- Moving frame of a four-pole contactor. A magnet draws it 6 mm backward with up to 200 N. Two per panel, 4,000 a year; 53 °C.
- x from the centreline; z from the mounting plate, contactor open, mm.
- Deck, z 62 to 64: stops it at rest. Windows 12.3 deep: 13.5 wide at x ±8.5, 13.8 at ±25.5.
- Contact bridges at these x: 7.5 x 4, underside z 74, with irons 10.7 wide. Each gives 2 against a spring 7.8 across, 8.5 long, 15 N.
- Return springs: 8 across, at x ±18.5, top z 58.5, 8 N.
- Armature: 22 wide, front z 55, pin 3 at z 52.
- Interlock arm: 2.9 thick from z 45, inner end x 26.7; right side in one contactor, left in the other.
- Auxiliary bridges: 5 wide, waist 3.6, x ±8.5, z 102. Each gives 2 against a spring 3.2 across, 8 long, which lies in front of the bridge at x -8.5 and behind it at x 8.5. Guide slots 8.7 x 7.3 at z 89. Position visible at z 113.

The carrier ties one armature to four live bridges, so it must insulate as well as push. Glass-filled, flame-retardant polyamide does both, and one moulding keeps all the bridges in step.

A crossbar 12 x 3.5 mm carries four towers. Shut, it bends beside the inner tower under 15 N x 10.4 mm + 8 N x 3.4 mm = 183 N mm, which is 7.5 MPa, low for this material.

Each tower has a stepped window. The bridge enters where it is 11.1 mm wide and drops into the 7.8 mm part, and the spring then keeps it there. Two posts run on forward for the auxiliary bridges, and their ends show the position.

The pin is pressed into two cheeks astride the armature. Both sides have a forked leg for the interlock's arm, so one moulding serves either contactor.

It is moulded lying flat, so all windows open along the mould's pull.

The part in CadQuery (millimetres):

```python
"""Carrier."""

import math

import cadquery as cq

DRAFT, ROOT, BLEND_R = 0.5, 0.5, 0.8  # of mouldings: the lean of their walls, the radius at the foot of bosses, and that inside walls
PLAY = 0.3  # a running fit in a moulding
CONTACTOR_WIDTH = 70
POLE_PITCH = 17
POLES = [(i - 1.5) * POLE_PITCH for i in range(4)]
WALL = 2
DECK = 64
DECK_UNDER = DECK - WALL
STROKE, WIPE = 6, 2
GAP = STROKE - WIPE
STACK = 22
POLE_FACE = 29
ARMATURE_Z, ARMATURE_HEIGHT = POLE_FACE + STROKE, 20
CROSSBAR_Z, SADDLE, SADDLE_X = 58.5, 3, 5
ARMATURE_PIN = 3
ARMATURE_PIN_Z = 52
RETURN_X = 18.5
RETURN_D = 8
RETURN_WIRE = 0.6
RETURN_PEG, RETURN_PEG_SLOT = RETURN_D - 2 * RETURN_WIRE - PLAY, 3.5
CHEEK, CHEEK_END, FORK, FORK_X = 2.2, 4, 2.6, 25.1
CONTACT_THICK = 3
TIP_THICK = 1.5
CONTACT_TOP = DECK + CONTACT_THICK
BRIDGE_Z = CONTACT_TOP + 2 * TIP_THICK + GAP
BRIDGE_THICK = 4
BRIDGE_WIDTH = 7.5
MOVING_IRON = (10.7, 11.5, 1.2)
PRESSURE_D = 7.8
PRESSURE_LENGTH = 8.5
TOWER, TOWER_DEEP = 13.2, 12
WINDOW_TOP = BRIDGE_Z + BRIDGE_THICK + PRESSURE_LENGTH
POST, POST_DEEP, POST_TOP = 8.4, 7, 113
AUX_THICK = 1.5
MAKE_Z, BREAK_Z = 95.5, 104.5
AUX_BRIDGE = 0.8
AUX_BRIDGE_WIDTH = 5
AUX_WAIST = 3.6
AUX_TIP_HEIGHT = 0.7
AUX_SPRING_D = 3.2
AUX_SPRING = 8
MAKE_BRIDGE_Z, BREAK_BRIDGE_Z = MAKE_Z + AUX_THICK + 2 * AUX_TIP_HEIGHT + GAP, BREAK_Z - 2 * AUX_TIP_HEIGHT - AUX_BRIDGE
SLIDER_WIDTH = 8
ARM_Z = 45
ARM = 3


def limb(width, bottom, top, places, deep):
    """Bars with draft to both sides of the mould's parting."""
    half = (
        cq.Workplane("XY")
        .pushPoints([(x, (bottom + top) / 2) for x in places])
        .rect(width, top - bottom)
        .extrude(deep / 2, taper=DRAFT)
    )
    return half.mirror("XY", union=True)


def window(width, bottom, top, places, radius=0):
    """Cores of through windows, sized at the parting and widening to both sides."""
    flare = TOWER_DEEP * math.tan(math.radians(DRAFT))
    profile = (
        cq.Sketch()
        .push([(x, (bottom + top) / 2) for x in places])
        .rect(width + 2 * flare, top - bottom + 2 * flare)
        .reset()
    )
    if radius:
        profile = profile.vertices().fillet(radius + flare).reset()
    half = (
        cq.Workplane("XY", origin=(0, 0, -TOWER_DEEP))
        .placeSketch(profile)
        .extrude(TOWER_DEEP, taper=DRAFT)
    )
    return half.mirror("XY", union=True)


def pocket(width, bottom, top, places, radius):
    """Cores of blind pockets from both sides, leaving a wall at the parting."""
    core = (
        cq.Workplane("XY", origin=(0, 0, -TOWER_DEEP / 2))
        .pushPoints([(x, (bottom + top) / 2) for x in places])
        .rect(width, top - bottom)
        .extrude((TOWER_DEEP - WALL) / 2, taper=DRAFT)
        .edges("not <Z")
        .fillet(radius)
    )
    return core.mirror("XY", union=True)


def roots(body, width, level, places, radius):
    """Rounds the foot of each limb along its two flanks."""
    flanks = [x + side * width / 2 for x in places for side in (1, -1)]

    def at_flank(edge):
        return any(
            all(math.hypot(end.X - x, end.Y - level) < PLAY for end in edge.Vertices())
            for x in flanks
        )

    return body.edges().filter(at_flank).fillet(radius)


def peg(diameter, bottom, top, places):
    return (
        cq.Workplane("XZ", origin=(0, bottom, 0))
        .pushPoints([(x, 0) for x in places])
        .circle(diameter / 2)
        .extrude(bottom - top)
    )


def carrier_moulding():
    """Crossbar, four towers and two posts; y is the level in the contactor, and the mould parts at z = 0."""
    cheek, jaw_x = (STACK + CHEEK) / 2 + 0.1, FORK_X + FORK / 2
    make_x, break_x = POLES[1:2], POLES[2:3]
    make_top, break_bottom, break_face = MAKE_BRIDGE_Z + AUX_BRIDGE + AUX_SPRING, BREAK_BRIDGE_Z - AUX_SPRING, BREAK_BRIDGE_Z + AUX_BRIDGE
    carrier = (
        limb(3 * POLE_PITCH + TOWER, CROSSBAR_Z, DECK_UNDER, [0], TOWER_DEEP)
        .union(limb(TOWER, CROSSBAR_Z, WINDOW_TOP + WALL, POLES, TOWER_DEEP))
        .union(limb(POST, WINDOW_TOP, POST_TOP, POLES[1:3], POST_DEEP))
        .union(limb(CHEEK, ARMATURE_PIN_Z - CHEEK_END, CROSSBAR_Z + 1, [cheek, -cheek], TOWER_DEEP))
        .union(limb(SADDLE, ARMATURE_Z + ARMATURE_HEIGHT, CROSSBAR_Z + 1, [SADDLE_X, -SADDLE_X], TOWER_DEEP))
    )
    # A forked leg on each side takes the interlock's arm
    carrier = carrier.union(limb(FORK, ARM_Z - WALL, CROSSBAR_Z + 1, [FORK_X, -FORK_X], SLIDER_WIDTH))
    for jaw in (ARM_Z - WALL, ARM_Z + ARM):
        carrier = carrier.union(limb(2 * FORK, jaw, jaw + WALL, [jaw_x, -jaw_x], SLIDER_WIDTH))
    carrier = roots(carrier, CHEEK, CROSSBAR_Z, [cheek, -cheek], BLEND_R)
    carrier = roots(carrier, SADDLE, CROSSBAR_Z, [SADDLE_X, -SADDLE_X], BLEND_R)
    carrier = roots(carrier, FORK, CROSSBAR_Z, [FORK_X, -FORK_X], BLEND_R)
    # Each bridge enters by the wide part of its window, and drops into the narrow part
    carrier = (
        carrier.cut(window(BRIDGE_WIDTH + PLAY, BRIDGE_Z, WINDOW_TOP, POLES))
        .cut(window(MOVING_IRON[0] + 0.4, BRIDGE_Z + BRIDGE_THICK, WINDOW_TOP, POLES, ROOT))
        .cut(window(AUX_WAIST + PLAY, MAKE_BRIDGE_Z, make_top, make_x))
        .cut(window(AUX_BRIDGE_WIDTH + 0.4, MAKE_BRIDGE_Z + WIPE + 1.2, make_top, make_x))
        .cut(window(AUX_WAIST + PLAY, break_bottom, break_face + WIPE, break_x))
        .cut(window(AUX_BRIDGE_WIDTH + 0.4, break_bottom, break_face - 1.2, break_x))
    )
    # Towers and posts are cored out from both sides
    carrier = carrier.cut(pocket(TOWER - 2 * WALL, CROSSBAR_Z + WALL, BRIDGE_Z - WALL, POLES, WALL / 2))
    for bottom, top, places in ((WINDOW_TOP, MAKE_BRIDGE_Z, make_x), (WINDOW_TOP, break_bottom, break_x), (break_face + WIPE, POST_TOP, break_x)):
        carrier = carrier.cut(pocket(POST - 2 * WALL, bottom + WALL, top - WALL, places, ROOT))
    # Spring seats
    return (
        carrier.union(peg(RETURN_PEG, CROSSBAR_Z - 2 * RETURN_WIRE, CROSSBAR_Z + 1, [RETURN_X, -RETURN_X]))
        .cut(window(RETURN_PEG_SLOT, CROSSBAR_Z - 3 * RETURN_WIRE, CROSSBAR_Z, [RETURN_X, -RETURN_X]))
        .union(peg(PRESSURE_D - 2, WINDOW_TOP - 2, WINDOW_TOP + 1, POLES))
        .union(peg(AUX_SPRING_D - 1, make_top - 1, make_top + 1, make_x))
        .union(peg(AUX_SPRING_D - 1, break_bottom - 1, break_bottom + 1, break_x))
    )


def pin_bore(diameter, width, x=0):
    return (
        cq.Workplane("YZ", origin=(x, ARMATURE_PIN_Z, 0))
        .circle(diameter / 2)
        .extrude(width / 2, both=True)
    )


carrier = carrier_moulding().cut(pin_bore(ARMATURE_PIN - 0.05, CONTACTOR_WIDTH))
for side in (1, -1):
    carrier = carrier.cut(pin_bore(ARMATURE_PIN + PLAY, RETURN_X, side * 1.5 * RETURN_X))  # the pin's way through the legs

result = carrier
```
